The side door of a packing machine is a welded steel frame. It needs a clear filling, so that the operator can watch the machine and stays protected from it.

- The door frame measures 792 x 834 mm outside. Its members are 40 mm wide, and the pane lies on their inner face.
- The members are thin tube that takes M4 threaded inserts anywhere along the centre part of their width.
- A door catch stands behind the frame's lower member and covers its outermost 14 mm.
- The pane must stop a thrown bottle or a falling person's hand without splintering.
- Hall temperature varies by up to 30 °C, and the frame grows less than plastics do.
- It must be replaceable on site.
- One per machine, 60 a year.

Glass would splinter and acrylic can crack, so the pane is 5 mm polycarbonate. It is drilled and cut out on a router, which suits 60 a year without tooling.

It measures 762 x 800 mm and so stays 15 mm inside the frame's edge at the sides and 17 mm at the top and bottom. With the pane centred on its screws, that clears the catch by 3 mm and still leaves 25 mm lying on the uprights and 23 mm on the upper and lower members. The corners have a 6 mm radius.

Eight M4 screws hold it, four on each upright, at 120 and 350 mm above and below the middle. Polycarbonate grows about 0.05 mm per metre and degree more than steel. Over the 1,017 mm between opposite corner screws and 30 °C that is 1.5 mm, or half of it at each end. The holes are 6.35 mm, which gives each screw 1.2 mm of room on every side. Screws with a wide flange cover them.

The same room lets the pane sink 1.2 mm under its own weight. With only 15 mm at the bottom too, its lower edge would then overlap the catch by 0.2 mm and could keep the door from closing. With 17 mm, even a sunken pane clears the catch by 1.8 mm.

The model, in build123d:

```python
"""Side pane."""

from build123d import *

POST_TUBE = (100, 100, 4, 6)
POST = POST_TUBE[0]
WIDTH, DEPTH, HEIGHT = 1500, 1800, 2110
SILL = 280
RAIL_TOP = 1170
LINTEL, INNER = HEIGHT - POST, WIDTH / 2 - POST
SIDE_SPAN = DEPTH - 2 * POST
MULLION_X = 300
CABINET_Y = 900
FRONT_DOOR, REAR_DOOR = ((INNER + MULLION_X) / 2, LINTEL - SILL), (INNER, LINTEL - SILL)
SIDE_DOOR = (DEPTH - POST - CABINET_Y, LINTEL - RAIL_TOP)
WINDOW = (SIDE_SPAN, LINTEL - RAIL_TOP)
PANE_ROWS = {LINTEL - SILL: (220, 510, 800), LINTEL - RAIL_TOP: (120, 350)}
GAP, PANE, PANE_RIM, PANE_SCREW, PANE_HOLE = 3, 5, 15, 12, 6.35
PANE_END_RIM = 17  # at the top and bottom: a pane that sinks on its screws still clears the door catch
FREE_GAP = 5
WINDOW_GAP = 4
Z = Vector(0, 0, 1)
CUT, CENTRE = Mode.SUBTRACT, [(0, 0)]


def corners(w, h):
    return [(x, y) for x in (-w / 2, w / 2) for y in (-h / 2, h / 2)]


def shifted(points, dx, dy):
    return [(x + dx, y + dy) for x, y in points]


def span(size):
    """From and to: a single number is a width about the middle."""
    return size if isinstance(size, tuple) else (-size / 2, size / 2)


def extent(ends):
    return ends[-1] - ends[0]


def middle(ends):
    return (ends[0] + ends[-1]) / 2


def block(x, y, z, r=0, points=CENTRE, mode=Mode.ADD):
    """Extrudes a rectangle with corner radius r at each point."""
    x, y, z = span(x), span(y), span(z)
    with BuildSketch(Plane.XY.offset(z[0])) as plan:
        with Locations(*shifted(points, middle(x), middle(y))):
            RectangleRounded(extent(x), extent(y), r) if r else Rectangle(extent(x), extent(y))
    extrude(plan.sketch, extent(z), dir=Z, mode=mode)


def rounds(d, z, points=CENTRE, plane=Plane.XY, mode=Mode.ADD):
    """Extrudes a circle at each point of the plane."""
    with BuildSketch(plane.offset(span(z)[0])) as plan:
        with Locations(*points):
            Circle(d / 2)
    extrude(plan.sketch, extent(span(z)), dir=plane.z_dir, mode=mode)


def holes(d, z, points=CENTRE, plane=Plane.XY):
    rounds(d, z, points, plane, CUT)


def door_size(opening):
    leaves = 2 if opening in (FRONT_DOOR, REAR_DOOR) else 1
    play = 2 * WINDOW_GAP if opening == WINDOW else GAP + FREE_GAP / leaves
    return opening[0] - play, opening[1] - 2 * GAP


def pane_size(opening):
    w, h = door_size(opening)
    return w - 2 * PANE_RIM, h - 2 * PANE_END_RIM


def pane_screws(opening):
    w, h = pane_size(opening)
    on_stiles = [p for y in PANE_ROWS[opening[1]] for p in corners(w - 2 * PANE_SCREW, 2 * y)]
    return on_stiles + [p for k in (1, 3) * (opening == WINDOW) for p in corners(k * w / 5, h - 2 * PANE_SCREW)]


opening = SIDE_DOOR

with BuildPart() as glazing:
    block(*pane_size(opening), (0, PANE), 6)
    holes(PANE_HOLE, (0, PANE), pane_screws(opening))  # oversize, for expansion

result = glazing.part
```
